When a robot overruns its swing, a carriage slides along a slot in the iron base until a crushable buffer in it hits this fixed part. The buffers are replaced after a crash; this part must stay.

With the slot's floor as datum:
1. The base offers a 50 mm bore, 40 mm deep, open below into a cable duct that must stay clear.
2. Two buffers, one on each side along the slot, are 54 mm wide and reach from 1.5 to 51.5 mm above the floor. In mid-travel their faces stand 61 mm from the bore's axis. Each must make flat contact after 46 mm of travel.
3. The carriage's window is 56 mm wide across the slot, and its roof passes 53.5 mm above the floor.
4. Each buffer pushes with 95 kN, centred 26.5 mm up, without bending the part for good.
5. Workshop dust and some damp.

We need 300 a year.

Contact after 46 mm puts the two faces 61 − 46 = 15 mm from the axis, so the head has flats 30 mm apart. Across the slot it keeps its full 54 mm diameter, 1 mm clear of the window on each side. It is 52 mm high: it covers the buffers and passes under the carriage's roof.

The shank is 50.06 mm, a press fit, and 40 mm long, so it ends flush with the duct. What is left of the head's shoulder beyond the shank sets the depth.

Bending governs the material. The weakest section is just under the head, where the flats run 0.5 mm into the shank: 95 kN × 27 mm on 6.6 cm³ gives about 390 MPa. Quenched and tempered 42CrMo4 bears that without yielding; mild steel would bend. The pin is turned from bar, the flats are milled, and phosphating protects it.

The part in OpenSCAD (millimetres):

```openscad
// Dog pin. Pressed into the base; its flats take the swing buffers

$fn = 96;

LEAD_IN = 0.5;
TIGHT = 0.02;
DUCT_ROOF = 64;
CRASH_BLOCK = [54, 76, 50];  // width, length and height
DOG_FLOOR = 104;
DOG_HEIGHT = 53;
DOG_PIN = 50;
DOG_PIN_FLATS = 30;

bottom = DUCT_ROOF - DOG_FLOOR;
top = DOG_HEIGHT - 1;
shank_r = (DOG_PIN + 3 * TIGHT) / 2;
head_r = CRASH_BLOCK[0] / 2;

// (radius, level), with the outer corners chamfered
DOG_PIN_PROFILE = [
    [0, bottom],
    [shank_r - LEAD_IN, bottom],
    [shank_r, bottom + LEAD_IN],
    [shank_r, 0],
    [head_r - LEAD_IN, 0],
    [head_r, LEAD_IN],
    [head_r, top - LEAD_IN],
    [head_r - LEAD_IN, top],
    [0, top]
];

module pin() {
    difference() {
        rotate_extrude() polygon(DOG_PIN_PROFILE);
        for (side = [0, 1])
            mirror([0, side, 0])
                translate([-DOG_PIN, DOG_PIN_FLATS / 2, -LEAD_IN])
                    cube([2 * DOG_PIN, DOG_PIN - DOG_PIN_FLATS / 2, DOG_HEIGHT + LEAD_IN]);
    }
}

pin();
```
